- Keeps the front end of a drone's battery hatch from lifting in flight. A latch at the rear stops the hatch from sliding aft.
- The hatch comes off by hand in a straight line, up and aft at 56° to its sill.
- The hatch has a flat frame of 3 mm plywood, which lies on a fixed sill of 3 mm plywood. Both can be slotted to suit.
- Two are used, each bonded into the hatch's frame.
- Air suction pulls each one with about 8 N.
- The hatch is opened at every battery change, with gloves and without tools.
- 300 a year.

If the tongue slants along the hatch's own way off, at 56°, it slides freely in that direction but can't come straight up. With the latch shut the hatch can't move aft, so its nose can't rise either.

The load is small, so the tongue is a flat piece of 3 mm plywood, cut by laser. Its shank is 20 mm long in the fore-and-aft direction. It passes through the frame and the sill and ends 10 mm below the frame, which is 7 mm below the sill, enough to engage before the hatch is fully down.

On top, a head 30 mm long and 5 mm high rests on the frame with shoulders of 6 and 4 mm. They set the depth during bonding, and in flight the frame pulls on them rather than on the glue alone.

CAD program (build123d, mm):

```python
"""Hatch tongue."""

import math
from functools import cache
from build123d import *

PLY = 3
HATCH_LIFT = 56
TONGUE_X = 40
TONGUE_W = 20


def tan(a):
    return math.tan(math.radians(a))


def outline(points, r=0):
    face = Face(Wire.make_polygon(points))
    face = face if face.normal_at().Z > 0 else Face(Wire.make_polygon(points[::-1]))
    return face.fillet_2d(r, face.vertices()) if r else face


def plate(face, thickness, within=None, plus=(), less=()):
    """A flat piece about its middle plane: an outline, cut to size, with its tabs and openings."""
    with BuildPart() as piece:
        with BuildSketch(Plane.XY.offset(-thickness / 2)):
            add(face)
            if within:
                add(within, mode=Mode.INTERSECT)
            for tab in plus:
                add(tab)
            for opening in less:
                add(opening, mode=Mode.SUBTRACT)
        extrude(amount=thickness)
    return piece.part


@cache
def make_hatch_tongue():
    """It slants forward under the sill, so that the hatch's nose can't rise."""
    (a, b), (c, d) = ((TONGUE_X + z / tan(HATCH_LIFT), TONGUE_X + TONGUE_W + z / tan(HATCH_LIFT)) for z in (-10, PLY))
    return plate(outline(((a, -10), (b, -10), (d, PLY), (d + 4, PLY), (d + 4, PLY + 5), (c - 6, PLY + 5), (c - 6, PLY), (c, PLY))), PLY)


result = make_hatch_tongue()
```
